- Job: the last, permanent barrier that keeps helium in a hard drive for five years.
- Seat: a flat rim of die-cast aluminium round an opening of 99 x 144 mm with 2.2 mm corners. The rim's outer edge measures 101.1 x 146.1, with corners of about 2.7.
- Below the rim: a flat steel inner cover lies 0.2 mm deeper and can support this part. Screw heads lie 0.3 deeper than the rim, foil patches 0.1.
- Room: at most 0.4 mm above the rim, and nothing beyond its outer edge.
- Environment: 5 to 60 °C, handled by technicians.
- It goes on after the drive has passed its test and never comes off.
- Quantity: 3,000,000 a year.

Helium seeps through rubber and adhesive, so a five-year barrier has to be metal, joined to the rim by a continuous weld. The rim is aluminium, so the cover is aluminium too: 3003-H14, which a laser can weld to it.

With 0.4 mm of height, I take 0.3 mm sheet. That is too thin to span 99 mm stiffly, but the inner cover lies 0.2 below and carries it through a layer of adhesive.

The blank is 101 x 146 mm. It overlaps the rim by 1.0 mm on every side for the seam and stays 0.05 inside the rim's outer edge. Corners of 3 mm keep that overlap round the opening's 2.2 mm corners.

It has no holes, dimples or flanges. Everything beneath lies lower than the rim, so one blanking stroke makes a flat piece.

CAD program (FreeCAD, mm):

```python
"""Outer cover."""

import FreeCAD as App
import Part
from FreeCAD import Vector

CORNER_R = 3
LIP_Z = 0.3
LIP_X = 49.5
LIP_Y = 72

length = 2 * LIP_X + 2
width = 2 * LIP_Y + 2

plate = Part.makeBox(length, width, LIP_Z, Vector(-length / 2, -width / 2, 0))
corners = [e for e in plate.Edges if abs(e.tangentAt(e.FirstParameter).z) > 0.99]
result = plate.makeFillet(CORNER_R, corners)

Part.show(result)
```
